A robot figure's right arm has a flat aluminium core. This part gives it the look of an upper arm. Datum: shoulder axis, in the core's middle plane; x toward the chest, y to the rear, z up.

- Core: 8 thick, y = ±30. Its rear edge has M4 threads, 9 deep, at z = -55 and -115.
- Elbow cover below: top edge at z = -142, outline x = -48 to 20, y = -53 to 44, corners cut off. The two should read as one limb.
- Shoulder cap above: its hem hangs to about z = -57 on the outside, and this part must reach up behind it.
- The chest's side is at x = 43; the arm swings past it.
- It slides on from above; no screws may show from the front.
- People take hold of it: up to 80 N at its lower end before the shoulder yields.
- Painted, indoors; 20 a year.

With screws allowed only at the back and a core to slide over, the cover is one closed sleeve, open at both ends. It has no seam to fill. At 20 a year it is sintered in PA12 and painted.

The sleeve runs from z = -141 to -34. That leaves 1 mm to the elbow cover and carries the top well above the cap's hem on the outside. Its eight-sided section, about 70 × 100, takes up the elbow's outline, and its inner face at x = 22 passes the chest 21 mm away.

The wall is 2.5 mm. Inside the rear wall, two 13 mm bosses reach forward to the core's edge, so the screws pull against solid plastic and not a hollow wall. Each M4 head is sunk in an 8 mm hole and clamps 4 mm of boss. An M4 × 12 then has 8 mm of thread in the core.

The model, in FreeCAD:

```python
"""Right upper arm, built as the left one and mirrored.

The origin lies on the floor in the middle of the robot. The brief's datum is at (-224, 0, 1320) in the result, and the axes point the same way.
"""

import math
import FreeCAD as App
import Part
from FreeCAD import Vector

WALL = 3
UPPER_ARM = [(1179, 204, 272, -53, 44, 9, 11, 14), (1240, 202, 274, -55, 47, 10, 12, 15), (1286, 202, 274, -53, 46, 10, 12, 15)]
FREE = {2: 2.4, 3: 3.4, 4: 4.5, 5: 5.5, 6: 6.6, 8: 9}  # clearance holes
ARM_X = 220
ARM_T = 8
ARM_W = 60
UPPER_ARM_SCREWS = (1265, 1205)
Y = Vector(0, 1, 0)


def inset(points, by):
    """A polygon, counter-clockwise, with every side moved inward."""
    out = []
    for a, b, c in zip([points[-1], *points], points, [*points[1:], points[0]]):
        n, m = (Vector(p[1] - q[1], q[0] - p[0], 0).normalize() for p, q in ((a, b), (b, c)))
        shift = (n + m) * (by / (1 + n.dot(m)))
        out.append((b[0] + shift.x, b[1] + shift.y))
    return out


def softened(corners, radius):
    """A closed outline with rounded corners."""
    arcs = []
    for a, b, c in zip([corners[-1], *corners], corners, [*corners[1:], corners[0]]):
        u, v = (a - b).normalize(), (c - b).normalize()
        half = u.getAngle(v) / 2
        leg = min(radius / math.tan(half), 0.42 * (a - b).Length, 0.42 * (c - b).Length)
        r = leg * math.tan(half)
        arcs.append((b + u * leg, b + (u + v).normalize() * (r / math.sin(half) - r), b + v * leg))
    edges = []
    for p, q in zip(arcs, [*arcs[1:], arcs[0]]):
        edges.append(Part.Arc(*p).toShape())
        edges.append(Part.LineSegment(p[2], q[0]).toShape())
    return Part.Wire(edges)


def octagon(row):
    level, u0, u1, v0, v1, c0, c1, deep = row
    return level, [(u0 + c0, v0), (u1 - c1, v0), (u1, v0 + deep), (u1, v1 - deep), (u1 - c1, v1), (u0 + c0, v1), (u0, v1 - deep), (u0, v0 + deep)]


def facets(rows, wall=0, ends=(0, 0), radius=6):
    """A faceted solid with soft edges through rows. With wall, the room inside it; ends: how far that stops short of each end."""
    rows = [list(octagon(r)) for r in rows]
    rows[0][0] += ends[0]
    rows[-1][0] -= ends[1]
    wires = [softened([Vector(x, y, level) for x, y in inset(points, wall)], max(radius - wall, 1.5)) for level, points in rows]
    return Part.makeLoft(wires, True, True)


def rod(start, way, d, length):
    """A round rod, for a boss or a hole."""
    return Part.makeCylinder(d / 2, length, start, way)


def counterbored(piece, seat, out, d, head, grip=4):
    """Cuts a screw's way: its head bears grip from the seat and is sunk from outside."""
    piece = piece.cut(rod(seat, out, d, grip))
    return piece.cut(rod(seat + out * grip, out, head, 120))


def rear_bosses(room, heights):
    rods = [rod(Vector(ARM_X + ARM_T / 2, ARM_W / 2, z), Y, 13, 90) for z in heights]
    return [r.common(room) for r in rods]


def rear_screws(piece, heights):
    for z in heights:
        piece = counterbored(piece, Vector(ARM_X + ARM_T / 2, ARM_W / 2, z), Y, FREE[4], 8)
    return piece


def make_left_upper_arm():
    p = facets(UPPER_ARM, radius=4)
    p = p.cut(facets(UPPER_ARM, wall=WALL - 0.5, ends=(-1, -1), radius=4))
    p = p.multiFuse(rear_bosses(facets(UPPER_ARM, wall=1, radius=4), UPPER_ARM_SCREWS)).removeSplitter()
    return rear_screws(p, UPPER_ARM_SCREWS).removeSplitter()


part = make_left_upper_arm()

result = part.mirror(Vector(0, 0, 0), Vector(1, 0, 0))
Part.show(result)
```
